This is the lower deck of a camera drone's frame; 50 a year. Datum: body centre, x right, y forward, in mm.

- Four arm blocks at 35° from the x axis, each with M3 bolts at radius 81 and 92. A block takes a plate up to 20.8 wide. A lock screw level with the plate reaches in to radius 97.2.
- Each arm pushes or pulls 370 N along its axis on landing, and lifts the plate with 40 N. The upper deck takes another 40 N of lift.
- M3 screws, or 2.9 tapping screws for the battery bay and shell: nose bracket (±24, 40.5); spacers (±38, ±30), (±22, -58); circuit board (±22.5, ±22.5); battery bay (±33, 10), (±33, -76); shell (±94, 0), (±42, -96); height sensor (-63.5, 1.5), (-46.5, 16.5).
- M2.5 screws: radio (50, ±13); video (±13, -84).
- Signal plugs pass through 8 mm holes at (±46, 0).
- Two battery leads rise at (±5, 26).
- Past the plate's edge drop the arms' leads, up to 1.8 thick, at (±72.5, ±7.5), (±69, ±12.5) and (±65, ±23), and the video aerial, 4.5 thick, at (47, -84).
- The battery drawer's hook, 16 wide, comes up through the plate from y -121 to -126.5 and pulls rearward.

The largest forces lie in the plate's own plane, and it also bears the bending from the arms' lift, so a flat laser-cut sheet does it, with no bends. I take 7075-T6, 1.2 mm thick. The arms are 20 mm wide to fit the blocks. Beside a 3.4 mm bolt hole, 370 N over 16.6 x 1.2 mm is 19 MPa. The 40 N lift counts for more: over the 33 mm from the inner bolt to the nearest spacer it bends the arm with at most 1320 N mm. On the same section, 16.6 x 1.2² / 6 = 4.0 mm³, that is 330 MPa. Together they make 350 MPa, against a yield of about 500 MPa, so thin sheet holds.

The arms end at radius 96.5, which leaves 0.7 mm to the lock screw. Slim ears reach out to the side shell screws, and a tail carries the rear ones and the drawer's catch.

The catch is a 24 x 7 mm window. Its rear edge lies at y -126.7, 0.2 mm behind the hook's face, with 4.3 mm of plate left behind it to take the pull. A 22 x 14 mm window passes the battery leads. The other windows save mass in the middle, away from the arms. Outline and window corners have 3 mm radii, so that no sharp notch starts a crack.

CAD program (FreeCAD, mm):

```python
"""Lower plate."""

import math

import FreeCAD as App
import Part
from FreeCAD import Vector

ARM_SWEEP = 35  # from the cross axis
ARM_ANGLES = (180 - ARM_SWEEP, 180 + ARM_SWEEP, -ARM_SWEEP, ARM_SWEEP)
M25_CLEAR = 2.9
M3_CLEAR = 3.4
SHELL_SCREWS = [(side * x, y) for x, y in ((94, 0), (42, -96)) for side in (-1, 1)]
SONAR_AT = (-55, 9)
PLATE_T = 1.2
PLATE_ARM_W, PLATE_TIP, LOWER_PLATE_TIP, PLATE_NOSE, PLATE_R = 20, 108, 96.5, 45, 3
CORNER_BOLTS = (81, 92)
FRAME_SPACERS = [(side * x, y) for x, y in ((38, 30), (38, -30), (22, -58)) for side in (-1, 1)]  # one at each arm's root, and two over the pack
SONAR_SPACERS = [(SONAR_AT[0] + side * 8.5, SONAR_AT[1] + side * 7.5) for side in (-1, 1)]
STACK_PITCH = 45  # M3 board stack on a 45 mm square
STACK = [(sx * STACK_PITCH / 2, sy * STACK_PITCH / 2) for sx in (-1, 1) for sy in (-1, 1)]
DROP_X, DROP_D = 46, 8  # holes that pass the plugs of the radio and the height sensor
NOSE_BOLTS = [(side * 24, 40.5) for side in (-1, 1)]
RADIO_AT = (53, 0)
VIDEO_AT = (0, -84)
RADIO_SCREWS = [(RADIO_AT[0] - 3, side * 13) for side in (-1, 1)]
VIDEO_SCREWS = [(side * 13, VIDEO_AT[1]) for side in (-1, 1)]
LATCH_W = 16
LATCH_Y = -126.5
BAY_SCREWS = [(side * 33, y) for y in (10, -76) for side in (-1, 1)]
FEED_Y = 26


def polar(radius, angle):
    return Vector(radius * math.cos(math.radians(angle)), radius * math.sin(math.radians(angle)), 0)


def mirrored(half):
    """A closed outline from its half at +x."""
    return half + [(-x, y) for x, y in reversed(half) if x]


def on_arm(angle, along, across=0.0):
    point = polar(along, angle) + polar(across, angle + 90)
    return (point.x, point.y)


CORNER_HOLES = [on_arm(angle, along) for angle in ARM_ANGLES for along in CORNER_BOLTS]
LOWER_HOLES = {M3_CLEAR: CORNER_HOLES + NOSE_BOLTS + FRAME_SPACERS + SONAR_SPACERS + STACK + SHELL_SCREWS + BAY_SCREWS,
               M25_CLEAR: RADIO_SCREWS + VIDEO_SCREWS, DROP_D: [(-DROP_X, 0), (DROP_X, 0)]}
LOWER_WINDOWS = [((0, FEED_Y + 2), 22, 14), ((0, -1), 34, 30), ((0, -48), 30, 42), ((0, -104), 42, 20), ((0, LATCH_Y + 3.3), LATCH_W + 8, 7),
                 *[((side * x, y), 14, 18) for x, y in ((30, -5), (27, -42)) for side in (-1, 1)]]


def plate_arm(angle, first, last, tip=PLATE_TIP):
    """The corners of a plate's arm, clockwise."""
    half = PLATE_ARM_W / 2
    return [on_arm(angle, first, half), on_arm(angle, tip, half), on_arm(angle, tip, -half), on_arm(angle, last, -half)]


NOSE_CORNER = (PLATE_NOSE - on_arm(ARM_SWEEP, 0, PLATE_ARM_W / 2)[1]) / polar(1, ARM_SWEEP).y


def frame_plate(half, windows, holes):
    points = [Vector(x, y, 0) for x, y in mirrored(half)]
    outline = Part.Face(Part.makePolygon(points + points[:1]))
    plate = outline.extrude(Vector(0, 0, PLATE_T))
    plate = plate.cut([Part.makeBox(width, length, PLATE_T + 2, Vector(x - width / 2, y - length / 2, -1))
                       for (x, y), width, length in windows])
    # the upright edges are the corners of the outline and of the windows
    plate = plate.makeFillet(PLATE_R, [e for e in plate.Edges if e.BoundBox.ZLength > PLATE_T / 2])
    return plate.cut([Part.makeCylinder(d / 2, PLATE_T + 2, Vector(x, y, -1))
                      for d, places in holes.items() for x, y in places])


ear = [(56, 10), (70, 5.5), (100, 5.5), (100, -5.5), (70, -5.5), (56, -10)]
tail = [(39, -52), (39, -84), (49, -92), (47, -102), (32, -104), (17, -131)]

result = frame_plate(plate_arm(ARM_SWEEP, NOSE_CORNER, 61, LOWER_PLATE_TIP) + ear + plate_arm(-ARM_SWEEP, 61, 62, LOWER_PLATE_TIP) + tail, LOWER_WINDOWS, LOWER_HOLES)
Part.show(result)
```
